- Stands across the inside of a box girder in a container vehicle and keeps the box square where loads enter.
- Space between the webs: 160 mm. Height from bottom flange to deck: 473 mm.
- Fillet welds run inside the box along its two lower corners. The deck is laid last and is welded to the webs from outside.
- At load stations an outrigger meets the outside of one web and brings in 98 kN from a container corner, doubled in a hard landing. The bending passes through deck and flange; the shear must cross the box. At the axles 110 kN enters one web in level running. If the vehicle nearly tips, 1,370 kN comes up from a block 100 mm long under the 25 mm flange; the webs are 10 mm thick.
- Condensation runs along the girder to drains and must get past.
- 840 a year.

A flat plate does this job, laser cut from S355 to 160 × 473 × 12 mm. It is welded to both webs and the flange.

All four corners are cut off by 20 mm. The lower pair clears the long fillet welds, so the plate seats without grinding, and lets water through to the drains. The upper pair has no weld to clear; it lets the plate go in either way up.

That leaves 433 mm of straight edge on each web. The doubled load gives a shear stress of 196,000 / (12 × 433) = 38 MPa. The push from below is harder: the webs alone, over 150 mm each, would see 1,370,000 / 3,000 = 457 MPa, past yield. With 120 × 12 mm of diaphragm beside them it is 309. One thickness serves every station. The plate stays solid, as nothing needs to pass along the girder except water.

The part in OpenSCAD (millimetres):

```openscad
// Diaphragm.

$fn = 96;

LOADING_Z = 1700;
PAD_T = 30;
DECK_T = 12;
DECK_Z = LOADING_Z - PAD_T;
UNDER_Z = DECK_Z - DECK_T;
GIRDER_W = 180;
GIRDER_Z = 1160;
WEB_T = 10;
FLANGE_T = 25;
WEB_Z = GIRDER_Z + FLANGE_T;
WEB_H = UNDER_Z - WEB_Z;
DIAPHRAGM_T = 12;
CHAMFER = 20;

// A rectangle with its four corners chamfered by c.
module rectangle(x0, x1, y0, y1, c) {
    hull() {
        translate([x0 + c, y0]) square([x1 - x0 - 2 * c, y1 - y0]);
        translate([x0, y0 + c]) square([x1 - x0, y1 - y0 - 2 * c]);
    }
}

half = GIRDER_W / 2 - WEB_T;

linear_extrude(height = DIAPHRAGM_T)
    rectangle(-half, half, 0, WEB_H, CHAMFER);
```
